Datum: the middle of the controller module; x forward, z up from the underside of its board, in mm.
- Carries a wireless module, 37.5 x 15.5, above the controller of a desktop robot arm. The module's rear end lies at x −22.
- Rests on a foam pad, 12 x 12, sticky on both faces, on the main chip at x −4. The pad's top is at z 4.9.
- The controller has six upright pins, 0.64 square, at x 17 and 19.54, y −2.54, 0 and 2.54. They end at z 8.1, and their plastic base ends at z 4.1.
- The USB socket's mouth is at x −22.5, its top at z 4.4. A plug's grip stops 1.3 behind the mouth, and must go in with the shelf in place.
- Load: the module's 3.5 g, and the push of a four-way plug at its rear.
- 400 a year, indoors.

Foam alone would let the shelf twist when the plug is pushed on, so it needs locating. The controller's own upright pins do that. Three 1 mm holes at x 17 slip over the rear row, and the 0.64 mm square pins, 0.9 mm across their corners, just pass.

The front edge stops at x 18.9, short of the second row of pins, so only three holes are needed. The rear edge is at x −22.8, 0.3 mm past the USB socket's mouth. That supports the whole wireless module and still leaves 1 mm to the plug's grip. At 19 mm wide, the shelf stands 1.75 mm out on each side of the module.

Laser-cut 3 mm MDF reaches up to z 7.9, so the pins hardly show above it. The three small holes are drilled in a jig after cutting.

The part in FreeCAD (millimetres):

```python
"""Radio shelf. Lies on the controller, located by its upright pins, and carries the wireless module.
x and y are the brief's; z = 0 here is the shelf's underside, which lies on the foam pad at the brief's z 4.9."""

import FreeCAD as App
import Part
from FreeCAD import Vector

T = 3                                   # sheet

PITCH = 2.54
ICSP_X = (17, 17 + PITCH)               # the Nano's upright pins, from its middle
SHELF_HOLE = 1
USB_MOUTH = -22.5                       # from the Nano's middle
SHELF_X = (USB_MOUTH - 0.3, 18.9)       # it ends 1 short of a micro-B plug's grip, which stops 1.3 from the mouth


def holes(d, *points):
    return [Part.makeCylinder(d / 2, T + 2, Vector(x, y, -1)) for x, y in points]


part = Part.makeBox(SHELF_X[1] - SHELF_X[0], 19, T, Vector(SHELF_X[0], -19 / 2, 0))
part = part.makeFillet(1, [e for e in part.Edges if e.BoundBox.ZLength > T / 2])
part = part.cut(holes(SHELF_HOLE, *[(ICSP_X[0], i * PITCH) for i in (-1, 0, 1)]))

result = part
Part.show(result)
```
